- Front half of the floor-length skirt of a waitress robot. It hides the base and is what guests see first.
- Datum: the floor and the figure's vertical axis.
- Inside it: a base plate of radius 239, 122 to 126 up; caster wheels that sweep to radius 237, up to 50 high.
- Sensors look out under the hem, which must be at least 25 up.
- It is glued to a matching back half on the vertical plane through the axis, to a ring inside, 126 to 136 up, and to two ribs that lap the side seams from inside, 5 mm onto each half, 136 to 850 up.
- The joined skirt is lowered over a plate of radius 80. Its top tucks into a belt of inside radius 102.6 that starts 936 up.
- The robot may be 600 wide.
- No screws or joints on the front. Wiped daily, sometimes kicked.
- 150 a year.

A panel this large, at 150 a year, suits vacuum forming: one plug, no press. The wall is ABS, 3.5 mm on average, painted, and it glues well to the ring, the ribs and the other half. The sheet starts at 6 mm: a half round is 1.57 times as long as it is wide, and the plug's ends take some sheet too, so 3.5 mm sheet would come out at about 2 mm. The wall stays thickest along the front, where the belt has room for 5 mm.

The half comes off its plug forward, so the outline may swell and narrow in height without locking on. Only the sides need to lean, by 3°.

It stands from 25 to 945 mm. The inside radius is 242 mm at the hem, 5 mm clear of the casters, and 247 mm at 125 mm up, 8 mm clear of the base plate. From there it narrows to 92 mm at the top, which passes the 80 mm plate and leaves the outer edge, at about 96 mm, inside the belt. The widest point is about 502 mm over both halves.

The edges are sawn square. There are no holes, so nothing shows in front, and the same plug can form the back half.

CAD program (build123d, mm):

```python
"""Skirt front."""

import math
from bisect import bisect
from functools import cache
from itertools import accumulate, pairwise
from build123d import *

SKIRT_WALL = 3.5
SEAM = 0.18
DRAFT = 3  # the halves lean in from their side seams
OVERRUN = 10  # a forming plug runs on past the seam
HEM_Z, SKIRT_TOP = 25, 945
SKIRT = [(-15, 237), (25, 242), (70, 245.5), (125, 247), (200, 245.5), (320, 239), (440, 228.5), (540, 216), (630, 200), (710, 181.5), (785, 159.5), (850, 136), (900, 114), (945, 92), (985, 71)]  # height, inside radius


def eased(rows, count):
    """Rows at even steps, on curves that pass through the given ones without overshoot."""
    steps = [math.dist(a[:2], b[:2]) for a, b in pairwise(rows)]
    rates = [[(v - u) / step for u, v in zip(a, b)] for (a, b), step in zip(pairwise(rows), steps)]
    slopes = [rates[0], *([2 * p * q / (p + q) if p * q > 0 else 0 for p, q in zip(a, b)] for a, b in pairwise(rates)), rates[-1]]
    run, out = [0, *accumulate(steps)], []
    for i in range(count):
        k = min(bisect(run, along := run[-1] * i / (count - 1)), len(steps)) - 1
        t, h = (along - run[k]) / steps[k], steps[k]
        out.append([(1 + 2 * t) * (1 - t) ** 2 * a + t * (1 - t) ** 2 * h * p + t * t * (3 - 2 * t) * b + t * t * (t - 1) * h * q for a, b, p, q in zip(rows[k], rows[k + 1], slopes[k], slopes[k + 1])])
    return out


def half_section(width, depth, p=2, q=2):
    """Half of a rounded section on +y, whose sides run out through the seam at the draft angle."""
    turns = [math.radians(k / 4) for k in range(361)]
    quarter = [(width * max(math.cos(t), 0) ** (2 / p), depth * math.sin(t) ** (2 / q)) for t in turns]
    lean = math.tan(math.radians(DRAFT))
    x, y = max(quarter, key=lambda point: point[0] + lean * point[1])
    side = [Vector(x + lean * (y + OVERRUN), -OVERRUN), *(Vector(point) for point in quarter if point[1] >= y)]
    run = [0, *accumulate((b - a).length for a, b in pairwise(side))]
    spots = [(bisect(run, along := run[-1] * k / 10) - 1, along) for k in range(10)]
    right = [side[i] + (side[i + 1] - side[i]) * ((along - run[i]) / (run[i + 1] - run[i])) for i, along in spots]
    points = [*right, Vector(0, depth), *(Vector(-v.X, v.Y) for v in reversed(right))]
    ways = [Vector(-lean, way).normalized() * (run[-1] / 10) for way in (1, -1)]
    return Face(Wire([Edge.make_spline(points, ways, parameters=list(range(21)), scale=False), Edge.make_line(points[-1], points[0])]))


@cache
def skirt_plug():
    with BuildPart() as plug:
        loft([Plane.XY.offset(z) * half_section(r, r) for z, r in eased(SKIRT, 16)])
    return plug.part


def show_face(form):
    return form.faces().filter_by(GeomType.PLANE, reverse=True).sort_by(SortBy.AREA)[-1]


def trim_box(low, high):
    return Solid.make_box(*(Vector(high) - Vector(low)), Plane(low))


@cache
def make_skirt_front():
    with BuildPart() as half:
        thicken(show_face(skirt_plug()), amount=SKIRT_WALL)
        add(trim_box((-300, SEAM / 2, HEM_Z), (300, 300, SKIRT_TOP)), mode=Mode.INTERSECT)
    return half.part


result = make_skirt_front()
```
